Please design the holder for the starboard wing of an underwater glider. It sits on a flat of the hull tube, 22 mm wide and 570 mm long. The tube has M4 threads, 8.5 mm deep, on the flat's centre line at 85, 325 and 485 mm from its front end.

The wing is a 4 mm laminate plate. Its root edge stands 6.5 mm off the flat. A row of five 5.5 mm holes, at 40 mm pitch, lies 13 mm off the flat; at first the foremost is 345 mm from the front end. After sea trials the crew must be able to move the wing along the hull in steps, with a hex key.

In flight the wing lifts up to 4 N, at worst 415 mm from the flat. The part lives in seawater, and hands and lines touch it. We build 20 a year.

The wing has to be held firmly yet be movable, so the holder is a long rail with more holes than the wing uses. It is milled from 20 mm square 6061-T6 bar, 560 mm long.

- A slot 4.05 mm wide takes the plate and leaves jaws 8 mm thick. Fourteen M5 holes at 40 mm pitch pass the upper jaw with clearance and are threaded in the lower one, so each screw pulls the jaws towards the wing. Countersinks keep the heads flush. The jaws are stiff: a screw tightened to 4.5 kN brings their lips only about 0.1 mm closer, so a slot with 0.2 mm of play wouldn't grip. The slot is therefore milled 0.05 mm over the plate's measured thickness, which is 4.05 mm for a plate of 4.00 mm. About half the screw's pull closes it, and the rest grips the wing. No paint goes into the slot, as a coat on each jaw would fill the gap.
- The three M4 hull screws go in through 7.5 mm bores in line with the slot, midway between wing holes. Their heads seat 2.5 mm from the back and are 4 mm high, so they end where the wing's root begins.
- The lift gives 4 N × 415 mm = 1.7 N m. Over half the rail's width, 10 mm, that is 170 N shared by three screws.
- The front end is rounded over 18 mm, and the long outer edges are broken 0.3 mm for hands and lines. These also meet the slot's edges on the rounded nose and at the aft end, and the rims of the bores and threaded holes, so those are broken 0.3 mm too.

The model, in build123d:

```python
"""Starboard wing rail. Its back lies at x = 0 and its front end at z = 0; the slot opens to +X.

RAIL_X (the flat), WING_ROOT_X and RAIL_HOLE_X count from the hull's axis.
"""

from build123d import *

CLEAR = {2: 2.2, 2.5: 2.9, 3: 3.4, 4: 4.5, 5: 5.5, 6: 6.6}
EDGE_BREAK = 0.3  # on the rail's edges that a hand or a line meets
WING_ROOT_X = 126
RAIL_X, RAIL_SIZE, RAIL_LENGTH, RAIL_NOSE, RAIL_SLOT_W = 119.5, 20, 560, 18, 4.05  # the slot is 0.05 wider than the wing's plate, so that the screws can close it
RAIL_HOLE_X, RAIL_HOLE_PITCH = 132.5, 40
RAIL_HOLES = [25 + RAIL_HOLE_PITCH * k for k in range(14)]
RAIL_BOLTS, RAIL_BOLT_SEAT = (85, 325, 485), 2.5


def top_of(y, points):
    return [Pos(x, y, z) * Rot(-90, 0, 0) for x, z in points]


def bottom_of(y, points):
    return [Pos(x, y, z) * Rot(90, 0, 0) for x, z in points]


def radial(r, z, angles):
    return [Rot(0, 0, -a) * Pos(0, r, z) * Rot(-90, 0, 0) for a in angles]


def outline(*points, plane=Plane.XZ):
    """A closed sketch through the points; a third number is the radius of the arc that ends at that point."""
    with BuildSketch(plane) as sketch:
        with BuildLine():
            for a, b in zip(points, points[1:] + points[:1]):
                if len(b) == 3:
                    RadiusArc(a[:2], b[:2], b[2])
                else:
                    Line(a[:2], b)
        make_face()
    return sketch.sketch


def slab(x, y, z, mode=Mode.ADD):
    with Locations((x[0], y[0], z[0])):
        Box(x[1] - x[0], y[1] - y[0], z[1] - z[0], align=Align.MIN, mode=mode)


def drilled(places, d, depth):
    """A hole with a broken rim."""
    with Locations(*places):
        CounterSinkHole(d / 2, d / 2 + EDGE_BREAK, depth, 90)


def countersunk(places, d, depth):
    """For an ISO 10642 head."""
    with Locations(*places):
        CounterSinkHole(CLEAR[d] / 2, 1.12 * d, depth, 90)


def counterbored(places, d, depth, head, sunk):
    """The head's bore has a broken rim."""
    with Locations(*places):
        CounterSinkHole(head / 2, head / 2 + EDGE_BREAK, sunk, 90)
        Hole(CLEAR[d] / 2, depth)


half, slot_x = RAIL_SIZE / 2, WING_ROOT_X - RAIL_X
side = outline((0, 0), (4, 0), (RAIL_SIZE, RAIL_NOSE, -24), (RAIL_SIZE, RAIL_LENGTH), (0, RAIL_LENGTH))
with BuildPart() as back:  # what lies behind the slot, with the ends of the slot's floor broken
    extrude(side, half / 2, both=True)
    slab((slot_x, RAIL_SIZE), (-half, half), (0, RAIL_LENGTH), Mode.SUBTRACT)
    across = back.edges().filter_by(Axis.Y).group_by(Axis.X)
    chamfer(across[0] + across[-1], EDGE_BREAK)
with BuildPart() as part:
    # One jaw, broken all round, then its mirror image, and the back that joins them
    extrude(side, half, both=True)
    slab((0, RAIL_SIZE), (-half, RAIL_SLOT_W / 2), (0, RAIL_LENGTH), Mode.SUBTRACT)
    ends = [e for e in part.edges().filter_by(Axis.Y) if e.center().X < EDGE_BREAK or e.center().Z > RAIL_LENGTH - EDGE_BREAK]
    chamfer(part.faces().filter_by(Axis.Y).edges() + ends, EDGE_BREAK)
    mirror(about=Plane.XZ)
    add(back.part)
    holes = [(RAIL_HOLE_X - RAIL_X, z) for z in RAIL_HOLES]
    countersunk(top_of(half, holes), 5, half)
    drilled(bottom_of(-half, holes), 5, half)
    counterbored([p for z in RAIL_BOLTS for p in radial(RAIL_SIZE, z, [90])], 4, RAIL_SIZE, 7.5, RAIL_SIZE - RAIL_BOLT_SEAT)

result = part.part
```
